We need the latch for a drone's slide-in battery: pressed down by a thumb at the pack's tail, it frees the pack. x is forward, z from the ground.

- Pack's tail wall: x -60.5 to -59.6, with a slot open at the bottom, 12.3 mm wide at its top, z 21.8.
- Pack's top: z 23.4, with a window 11 mm wide from x -48.6 to -42.1.
- Pack's base: upper face at z 4.3, with an upstand in the slot, 9 mm wide, to z 7.3.
- Spring: 4 mm outside, at x -53.5, seated at z 10.6; 3.5 N at 10 mm length, 1 N/mm.
- Drone's ledge: lower edge at z 23.8, front face at x -48.5, with a 1.2 mm rib running forward from its middle.
- Travel about 2.4 mm. It must click home by itself when the pack is pushed in.
- Loads: 50 N from a thumb at the end of travel, 50 N pulling the pack.
- Users should spot it at once. 50,000 a year.

Thumb and hook are on opposite sides of the tail wall, so the latch passes through the slot and grips the wall from both sides. A 37 mm cap outside and a plate inside, 15 mm tall, guide it and resist the tilt from a thumb outside the spring. It is moulded in red polycarbonate, which is tough and easy to see.

The hook rises to z 25.1 and so catches 1.3 mm of the ledge. Pressed 2.4 mm, it drops to 22.7, below the pack's top. Its front is a ramp of about 28 degrees that rides under the ledge and clicks up behind it. A fork clears the ledge's middle rib.

Two ribs, 4.7 mm deep, stiffen the 1.2 mm plate that carries the hook. At full travel the latch's foot lands on the base, so a hard thumb doesn't crush the spring. A small peg centres the spring, and a 17 mm tab takes the thumb.

The part in build123d (millimetres):

```python
"""Battery latch."""

from math import radians, tan
from build123d import *

WALL = 0.9
BOSS_DRAFT = 0.6
PLAY, LEAD_IN = 0.15, 0.3  # between mouldings
POD_W = 100
POD_SEAM = 23.8
HEAD_END = -60.5
CAP_W, CAP_DEEP, TAB_W, TAB_DEEP = 37, 3.4, 17, 4.8
CASE_Z = 3.4
LATCH_TOP, LATCH_T, LATCH_W, LATCH_TRAVEL, HOOK_FOOT, HOOK_TOP, HOOK_L, HOOK_FORK = 21.8, 1.2, 12, 2.4, 22.5, 25.1, 5.5, 2.4
LEDGE_T = 1.5
HOOK_PLAY = 0.4
LATCH_RIB_H = 4.7
SPRING_AT = -53.5
SPRING_D = 4
BASE_TOP = CASE_Z + WALL


def slope(angle):
    return tan(radians(angle))


def pair(x, y):
    return [(x, y), (x, -y)]


def post(d, z_from, z_to, taper=0.0):
    """A round post of diameter d at z_from that widens by its taper toward z_to."""
    low, high = sorted((z_from, z_to))
    wide = d / 2 + (high - low) * slope(taper)
    if not taper:
        return Solid.make_cylinder(d / 2, high - low, Plane.XY.offset(low))
    return Solid.make_cone(*((d / 2, wide) if z_from < z_to else (wide, d / 2)), high - low, Plane.XY.offset(low))


def pin(d, z_root, z_tip):
    """A round pin with a lead-in at its tip."""
    with BuildPart() as peg:
        add(post(d, z_root, z_tip))
        chamfer(peg.edges().sort_by(Axis.Z)[-1 if z_tip > z_root else 0], LEAD_IN)
    return peg.part


def pad(length, width, z_from, z_to, taper=BOSS_DRAFT, r=0.0):
    """A block of that size at z_from that narrows by its taper toward z_to."""
    with BuildPart() as block:
        with BuildSketch(Plane(origin=(0, 0, z_from), x_dir=(1, 0, 0), z_dir=(0, 0, 1 if z_to > z_from else -1))):
            RectangleRounded(length, width, r) if r else Rectangle(length, width)
        extrude(amount=abs(z_to - z_from), taper=taper)
    return block.part


HOOK_BACK = -POD_W / 2 + LEDGE_T + HOOK_PLAY


def cap_plan(inset):
    face = HEAD_END - PLAY
    with BuildSketch() as plan:
        with BuildLine():
            ends = [(face - WALL + inset, s * (CAP_W / 2 - inset)) for s in (1, -1)]
            ThreePointArc(ends[0], (face - CAP_DEEP + inset, 0), ends[1])
            Polyline(ends[0], (face + 2 * inset, ends[0][1]), (face + 2 * inset, ends[1][1]), ends[1])
        make_face()
    return plan.sketch


face, under, foot = HEAD_END - PLAY, LATCH_TOP - LATCH_T, BASE_TOP + LATCH_TRAVEL
guide = HEAD_END + WALL + 0.3
with BuildPart() as latch:
    with BuildSketch(Plane.XY.offset(LATCH_TOP)):
        add(cap_plan(0))
    extrude(amount=foot - LATCH_TOP, taper=0.8)
    with BuildSketch(Plane.XY.offset(foot)):
        add(cap_plan(1.1))
    extrude(amount=under - foot, taper=BOSS_DRAFT, mode=Mode.SUBTRACT)
    with Locations((face - TAB_DEEP / 2, 0)):  # the thumb's tab
        add(pad(TAB_DEEP, TAB_W, under, LATCH_TOP + 1, 0, 0.6))
    with Locations((face - 1, 0, under)):  # from here on
        Box(HOOK_BACK + HOOK_L - face + 1, LATCH_W, LATCH_T, align=(Align.MIN, Align.CENTER, Align.MIN))
    with Locations(*pair(face - 1.1, TAB_W / 2)):  # these bear on the case when the pack is pulled
        add(pad(2.2, 1.6, LATCH_TOP, foot))
    with Locations((guide + 0.6, 0)):
        add(pad(1.2, LATCH_W + 6, LATCH_TOP, foot))
    with Locations(*pair((face - 2.6 + guide + 0.6) / 2, LATCH_W / 2 - 0.6)):
        add(pad(guide + 0.6 - face + 2.6, 1.2, LATCH_TOP, foot))
    with Locations(*pair((guide + 0.6 + HOOK_BACK + HOOK_L) / 2, LATCH_W / 2 - 0.6)):  # ribs that carry the hook
        add(pad(HOOK_BACK + HOOK_L - guide - 0.6, 1.2, LATCH_TOP, LATCH_TOP - LATCH_RIB_H))
    with BuildSketch(Plane.XZ):
        Polygon((HOOK_BACK, LATCH_TOP), (HOOK_BACK + HOOK_L, LATCH_TOP), (HOOK_BACK + HOOK_L - 0.05, HOOK_FOOT),
                (HOOK_BACK + 0.55, HOOK_TOP), (HOOK_BACK + 0.05, HOOK_TOP), align=None)
    extrude(amount=LATCH_W / 2 - 1, both=True)
    with Locations((HOOK_BACK + HOOK_L / 2, 0)):  # the hook straddles the ledge's middle rib
        add(pad(HOOK_L + 2, HOOK_FORK, HOOK_TOP + 0.5, POD_SEAM - 0.8), mode=Mode.SUBTRACT)
    with Locations((SPRING_AT, 0)):
        add(pin(SPRING_D - 1.2, under, under - 2))

result = latch.part
```
